- Foot of one of two hydraulic rams in a 1000 kg lift table. All oil enters here; a branch feeds the other ram.
- Heights are from the pin's axis, distances from the ram's axis.
- Pin: 25, in two bushes 25 x 28 x 15, between ears 51 apart.
- Barrel: steel tube 50 x 40, bored to 41 at its foot, which stands at 56.
- Piston: lands at 66.1 when the table is down. Oil must still get under it.
- Inlet block: flat face at 22.5, parallel to the pin, 21 wide, from 15 to 37 high; oil way of 5 at 21.
- Link to the other ram: G1/8 coupling parallel to the pin, sealing face at 23, height 40.
- Burst valve: G1/4 cartridge, 16 long, guarding this barrel only. Its lower 8 is threaded; its upper 8 is a cage 9.5 across, with room for oil round it.
- Pressure 250 bar. A hard set-down doubles the 27 kN thrust to 54 kN.
- Road salt outside; 500 a year.

One turned piece of S355 serves as eye, barrel end, valve seat and piston stop, and it welds to the barrel.

- The body is 50 across, like the barrel, and 0.5 clear of each ear. A spigot of 40.8 centres the barrel, and a 3.5 bevel forms half of the weld's V.
- The eye is reamed to 28 for the bushes, with 8 of steel below it.
- A 28 nose rises to 66.1 and stops the piston. At its weakest section 435 mm2 remain, so 54 kN gives 124 N/mm2.
- The burst valve screws into the nose, 1 below its top. Inlet and link ways meet the 8 bore beneath the valve, so it sees only this barrel's oil.
- The resting piston covers the nose's mouth. A 3 mm cross hole lets oil out sideways to start the lift.
- Two milled flats give the inlet block and the link coupling their seats.

It is powder coated with the barrel.

The model, in CadQuery:

```python
"""Foot of the ram that takes the inlet: the other ram's foot, with a seat and an oil way added for the inlet block."""

from math import asin, cos, degrees, hypot, radians, sin, tan
import cadquery as cq

LEFT, NEAR, DOWN = (-1, 0, 0), (0, -1, 0), (0, 0, -1)
SLIP = 0.2  # clearance of a spigot that is welded in
DRILL_POINT = 140
POINT_SLOPE = 1 / tan(radians(DRILL_POINT / 2))
G14 = 13.16
G14_PITCH = 1.337
G18 = 9.73
G18_PITCH = 0.907
G18_DEPTH = 8.5
HEIGHT_UP, HEIGHT_DOWN, HEIGHT = 1680, 525, 1670  # of the mat: highest, lowest, as drawn
ARM_L = 850
BUSH_D = 28
STAGE = 680  # rise of one cross, as drawn
RAISED, FOLDED = (degrees(asin((STAGE + (end - HEIGHT) / 2) / ARM_L)) for end in (HEIGHT_UP, HEIGHT_DOWN))
LOW_EAR_AT = (-303, -68)
HIGH_EAR_AT = (-185, 49)
RAM_D = 50
RAM_BASE_H = 56
BARREL_L = 439
GLAND_IN = 38
PISTON_L = 36
RAM_HEEL = 22
RAM_SPIGOT_L = 3
RAM_BEVEL = 3.5
BARREL_RELIEF_D = 41
RAM_STOP_D = 28
BURST_VALVE_L = 16
BURST_SUNK = 1
LINK_AT = 40
LINK_SEAT = 23
LINK_FLAT = 18
ELBOW_SEAT = 22.5
ELBOW_FLAT = 30
ELBOW_TOP = 37
ELBOW_H = 22
INLET_AT, OIL_WAY = 21, 5
BARREL_TOP = RAM_BASE_H + BARREL_L


def turned(point, angle):
    x, y = point
    c, s = cos(radians(angle)), sin(radians(angle))
    return x * c - y * s, x * s + y * c


def blind_drilling(at, way, *steps):
    """A stepped hole from at along way, with the point that each twist drill leaves."""
    rooms = cq.Workplane("XY")
    for d, depth, *how in steps:
        point = 0 if "tap" in how else d / 2 * POINT_SLOPE
        rooms = rooms.union(
            cq.Workplane("XZ")
            .polyline([(0, 0), (d / 2, 0), (d / 2, depth), (0, depth + point)])
            .close()
            .revolve(360, (0, 0, 0), (0, 1, 0))
        )
    return cq.Workplane(obj=rooms.val().moved(cq.Plane(at, normal=way).location))


def tap(d, depth, pitch):
    """The steps of a tapped hole: the thread, and its core, which goes three pitches deeper."""
    return (d, depth, "tap"), (round(d - pitch, 1), depth + 3 * pitch)


def ram_length(angle):
    """From pin to pin, with the arms at that angle to the floor."""
    foot, head = turned(LOW_EAR_AT, angle), turned(HIGH_EAR_AT, angle)
    return hypot(head[0] + foot[0], ARM_L * sin(radians(angle)) + head[1] - foot[1])


RAM_STROKE = ram_length(RAISED) - ram_length(FOLDED)
RAM_STOP_H = round(BARREL_TOP - GLAND_IN - PISTON_L - RAM_STROKE, 1)
RAM_EYE = ((0, RAM_D / 2, 0), NEAR, (BUSH_D, RAM_D + 1))
RAM_FEED = ((0, 0, RAM_STOP_H), DOWN, *tap(G14, BURST_SUNK + BURST_VALVE_L + 2, G14_PITCH), (8, RAM_STOP_H + 1 - INLET_AT))
STOP_OIL_WAY = ((0, RAM_STOP_D / 2, RAM_STOP_H - 3), NEAR, (3, RAM_STOP_D + 1))
LINK_PORT = ((0, LINK_SEAT, LINK_AT), NEAR, *tap(G18, G18_DEPTH + 1, G18_PITCH), (OIL_WAY, LINK_SEAT))
RAM_INLET = ((ELBOW_SEAT, 0, INLET_AT), LEFT, (OIL_WAY, ELBOW_SEAT))


def make_far_ram_base():
    """What both rams' feet have in common. The eye takes two wrapped bushes. The G1/8 port is for the link, by which oil leaves this foot and
    enters the other ram's. Each barrel's oil rises through a burst valve in the stop on which the piston lands."""
    part = (
        cq.Workplane("XY", origin=(0, 0, -RAM_HEEL))
        .circle(RAM_D / 2)
        .extrude(RAM_HEEL + RAM_BASE_H)
        .faces("<Z or >Z")
        .edges()
        .chamfer(RAM_BEVEL)
    )
    spigot = (
        cq.Workplane("XY", origin=(0, 0, RAM_BASE_H))
        .circle((BARREL_RELIEF_D - SLIP) / 2)
        .extrude(RAM_SPIGOT_L)
        .faces(">Z")
        .edges()
        .chamfer(0.5)
    )
    stop = (
        cq.Workplane("XY", origin=(0, 0, RAM_BASE_H))
        .circle(RAM_STOP_D / 2)
        .extrude(RAM_STOP_H - RAM_BASE_H)
        .faces(">Z")
        .edges()
        .chamfer(0.5)
    )
    part = part.union(spigot).union(stop)
    part = part.cut(
        cq.Workplane("XY")
        .box(RAM_D, RAM_D, LINK_FLAT, centered=(True, False, True))
        .translate((0, LINK_SEAT, LINK_AT))
    )
    for hole in (RAM_EYE, RAM_FEED, LINK_PORT, STOP_OIL_WAY):
        part = part.cut(blind_drilling(*hole))
    return part


elbow_seat = (
    cq.Workplane("XY")
    .box(RAM_D, RAM_D, ELBOW_FLAT, centered=(False, True, True))
    .translate((ELBOW_SEAT, 0, ELBOW_TOP - ELBOW_H / 2))
)

result = make_far_ram_base().cut(elbow_seat).cut(blind_drilling(*RAM_INLET))
```
